Each tie rod of a steering gear ends in a ball held in a steel socket. This part lies behind the ball. Distances are from the ball's centre.
- Ball: 23 mm steel, with a flat 10.3 mm behind its centre that leaves a pocket of grease.
- Socket: a spherical hollow of 12.5 mm radius.
- A second, stiff seat in front of the ball starts 0.3 mm ahead of the centre. The two seats must not touch.
- The rod pushes with up to 2.5 kN and swings 25° in any direction.
- The joint must have no play when new, and must take up small wear by itself.
- Grease from the pocket has to reach the sliding surface; there is no regreasing.
- Needed: 20,000 a year, two per gear.

Taking up wear calls for a springy seat, so this one is a cup of hard polyurethane (TPU), injection moulded.

Its outside fits the 12.5 mm hollow. Its inside radius is 11.45 mm, 0.05 mm less than the ball's, so the wall of about 1 mm is squeezed when the joint is closed and swells back as the surfaces wear.

Rubber-like material needs somewhere to go when squeezed. Six slots, 2 mm wide, give that room. They start 4.5 mm from the axis, inside the 5.1 mm radius of the grease pocket, and run to the rim, so they also lead grease over the ball. They open along the mould's pull and taper slightly for release.

The cup ends 0.3 mm behind the ball's centre, which leaves 0.6 mm to the other seat. A push of 2.5 kN on the roughly 250 mm² between the slots gives 10 MPa.

The model, in OpenSCAD:

```openscad
// Inner seat. A cup of hard polyurethane (Shore 95 A), squeezed behind the ball; it spreads into its slots, and swells back as the joint wears.

$fn = 96;

BALL_R = 11.5;
SEAT_R = 12.5;
SEAT_GAP = 0.3;
CUP_PRELOAD = 0.05;

// from the grease pocket to the cup's rim
CUP_SLOTS = 6;
CUP_SLOT_W = 2;
CUP_SLOT_FROM = 4.5;
CUP_SLOT_DRAFT = 0.5;

module ball_shell(low, high, preload) {
    rotate_extrude()
        intersection() {
            difference() {
                circle(r = SEAT_R);
                circle(r = BALL_R - preload);
            }
            translate([0, low])
                square([2 * SEAT_R, high - low]);
        }
}

module slots() {
    top_r = CUP_SLOT_W / 2;
    bottom_r = top_r - SEAT_R * tan(CUP_SLOT_DRAFT);

    for (i = [0 : CUP_SLOTS - 1])
        rotate((i + 0.5) * 360 / CUP_SLOTS)
            hull()
                for (x = [top_r, SEAT_R - top_r])
                    translate([CUP_SLOT_FROM + x, 0, -SEAT_R])
                        cylinder(h = SEAT_R, r1 = bottom_r, r2 = top_r);
}

module seat() {
    difference() {
        ball_shell(-SEAT_R - 1, -SEAT_GAP, CUP_PRELOAD);
        slots();
    }
}

seat();
```
